The case of a sliding rack panel is open underneath. Its two lower edges need tying together at three places.

- The edges are 1.2 mm thick ledges, 411 mm apart, flush with the case's underside.
- A carriage slides on the ledges' upper faces and passes over the ties, so nothing may stand above or below the ledges.
- Measured from the case's mouth, the first tie's front edge lies at 10 mm and serves as a stop. The second must lie between 85 and 106 mm. The third ends at the rear edge, 242 mm.
- Worst load: up to 742 N pushing one side of the case outward at the mouth.
- The ties also keep a loose cable loop off the unit below.
- Dry indoor air; 30,000 ties a year, all alike; low mass.

A plain flat bar does this job: 411 x 12 x 1.21 mm of DC01. It is as thick as the ledges, so it can be butt welded between them and the welds dressed flush, which leaves the carriage a level path.

If one strap took the whole 742 N in tension, it would see 742 / (12 x 1.21) = 51 MPa. The welded ends also bend as the case skews, and there I expect well over 100 MPa, so the ends are the place to watch in a load test.

With no holes or bends, the strap is sheared off the end of a coil 411 mm wide, with almost no scrap. It is coated after welding, together with the case.

CAD program (OpenSCAD, mm):

```openscad
// Cross strap.

$fn = 96;

T = 1.21;
WIDTH = 435;
LEDGE_W = 12;  // underneath, three straps tie its two ledges together and carry the cables
STRAP_W = 12;
STRAP_L = WIDTH - 2 * LEDGE_W;

translate([-STRAP_L / 2, 0, 0])
    cube([STRAP_L, STRAP_W, T]);
```
